The drive axle of a 490 kg floor vehicle has two square seats, each 50 x 50 mm and 36 mm long. Each seat sits in a slot, open downward, in a 20 mm thick hanger. A clamp under each seat must hold it up in the slot without play.

- The hanger's two feet stand either side of the slot. Each has an M10 thread, 35 mm from the seat's centre.
- The seat's underside stands 1 mm lower than the feet.
- The vehicle's weight presses the axle up into the slot. The clamp holds it when the machine is lifted, and takes its share of the brake's torque, at most 160 N m per seat.
- The axle must come out from below with a hand tool.
- At least 60 mm is free underneath.

The product has two, so 400 are needed a year.

What loads this clamp is its own screws. Each M10 can pull with about 25 kN, 10 mm outside the edge of the seat, which bends the clamp with 250 N m. A bar 36 mm wide and 20 mm thick has a section modulus of 2,400 mm³, so the stress is 104 MPa. That is safe in S235. At 10 mm thick it would be over 400 MPa, and the bar would yield.

The brake's 160 N m adds 160 / 0.05 = 3.2 kN at one edge, far below the preload, so the seat does not rock.

The outline is a 102 x 36 mm rectangle with 5 mm corners. It covers the full length of the seat. Two 11 mm holes stand 70 mm apart. The face stays flat: the 1 mm by which the seat stands proud is what makes the screws squeeze the axle and not the hanger. It is laser-cut from plate and drilled.

CAD program (FreeCAD, mm):

```python
"""Saddle clamp."""

import FreeCAD as App
import Part
from FreeCAD import Vector

CLEAR = {3: 3.4, 4: 4.5, 5: 5.5, 6: 6.6, 8: 9, 10: 11, 12: 13.5}  # ISO 273
SADDLE_X = 35
SADDLE_T = 20


def make_saddle_clamp():
    length, width = 2 * (SADDLE_X + 16), 2 * 18
    block = Part.makeBox(length, width, SADDLE_T, Vector(-length / 2, -width / 2, 0))
    corners = [
        e for e in block.Edges
        if abs(e.Vertexes[0].Z - e.Vertexes[-1].Z) > SADDLE_T / 2
    ]
    block = block.makeFillet(5, corners)
    holes = [
        Part.makeCylinder(CLEAR[10] / 2, SADDLE_T, Vector(x, 0, 0))
        for x in (-SADDLE_X, SADDLE_X)
    ]
    return block.cut(holes)


result = make_saddle_clamp()
Part.show(result)
```
